A battery contact for a CR2 cell, the same at both poles: 400,000 a year. It stands against a flat nylon wall, between ribs 7.2 mm apart. Cells vary from 26.0 to 27.0 mm in length, so the pole ends between 1.8 and 1.3 mm from the wall. The cell slides in sideways, across the contact, from the back, where the wall ends 8.1 mm from the cell's axis and a cover closes the bay.

Measured from the cell's axis towards the front, a slit 2.5 mm wide and 0.3 mm deep runs along the wall from 8.1 to 9.25 mm; there the contact must hold itself, and a 0.6 mm lead is soldered on beyond it. The current is 0.42 A in use and 0.7 A at most. At least 1 N should press on the shortest cell.

The contact has to be spring and conductor at once, so it is stamped from 0.15 mm phosphor bronze and plated with nickel. It is a plain bow, 7 mm wide, with one crest on the cell's axis and gentle slopes that the cell can ride over from the side.

The free crest stands about 2.05 mm off the wall, so the cells press it in by 0.25 to 0.75 mm. As a beam on two supports 13.7 mm apart it has 48EI/L³ = 4 N/mm, which gives 1 N on the shortest cell and 3 N on the longest. The foot is free to slide; fixed, the bow would be far stiffer. The shape is given as the longest cell presses it.

The strip narrows to a 2.4 mm tag that goes through the slit. Barbs of 0.2 mm on its edges hold it there, and a 0.9 mm hole takes the lead.

The model, in build123d:

```python
"""Contact. It bears on the wall (z = 0) at both ends. y runs to the back, and the cell's axis lies at y = 7.8."""

import math
from build123d import *

LEAD_IN = 0.3
CELL = (7.8, 9.4)
CONTACT_T, CONTACT_W, CONTACT_BEND_R = 0.15, 7.0, 0.45
CONTACT_SHOULDER, CONTACT_BASE, CONTACT_FOOT = 0.6, 1.1, 0.8
CONTACT_RISE, CONTACT_PRESS = 1.9, 0.75  # the free bow's rise, and how far the longest cell presses it in
TAG_W, TAG_L, TAG_NOSE, TAG_HOLE_D, TAG_HOLE_Y = 2.4, 3.8, 0.4, 0.9, -3.0
TAG_BARB = 0.2
TAG_BARB_L = 0.6
TAG_BARB_Y = -0.7


def span(u0, u1, v0, v1):
    """A rectangle's corners, for Polygon."""
    return [(u0, v0), (u1, v0), (u1, v1), (u0, v1)]


def tag_flank():
    """The right edge of a contact's solder tag, from its nose over the barb to the shoulder."""
    half = TAG_W / 2
    return [(half - LEAD_IN, -TAG_L), (half, TAG_NOSE - TAG_L), (half, TAG_BARB_Y - TAG_BARB_L), (half + TAG_BARB, TAG_BARB_Y),
            (half, TAG_BARB_Y), (half, CONTACT_SHOULDER)]


def bow_corners(press):
    """A contact's middle line (y, z) from the tag to the foot, pressed in by so much. The free bow's crest lies on the cell's axis."""
    leg, rise = math.hypot(CELL[0] - CONTACT_BASE, CONTACT_RISE), CONTACT_RISE - press
    run = math.sqrt(leg**2 - rise**2)
    heel = CONTACT_BASE + 2 * run
    corners = [(-TAG_L, 0), (CONTACT_BASE, 0), (CONTACT_BASE + run, rise), (heel, 0), (heel + CONTACT_FOOT, 0)]
    return [(y, z + CONTACT_T / 2) for y, z in corners]


with BuildPart() as contact:
    with BuildSketch(Plane.YZ):
        with BuildLine():
            FilletPolyline(*bow_corners(CONTACT_PRESS), radius=CONTACT_BEND_R + CONTACT_T / 2)
        trace(line_width=CONTACT_T)
    extrude(amount=CONTACT_W / 2, both=True)
    with BuildSketch():  # the solder tag, whose barbs bite into the frame's slit
        Polygon(span(-CONTACT_W, CONTACT_W, -TAG_L, CONTACT_SHOULDER), align=None)
        Polygon(*tag_flank(), *[(-x, y) for x, y in reversed(tag_flank())], align=None, mode=Mode.SUBTRACT)
        with Locations((0, TAG_HOLE_Y)):
            Circle(TAG_HOLE_D / 2)
    extrude(amount=CONTACT_T, mode=Mode.SUBTRACT)

result = contact.part
```
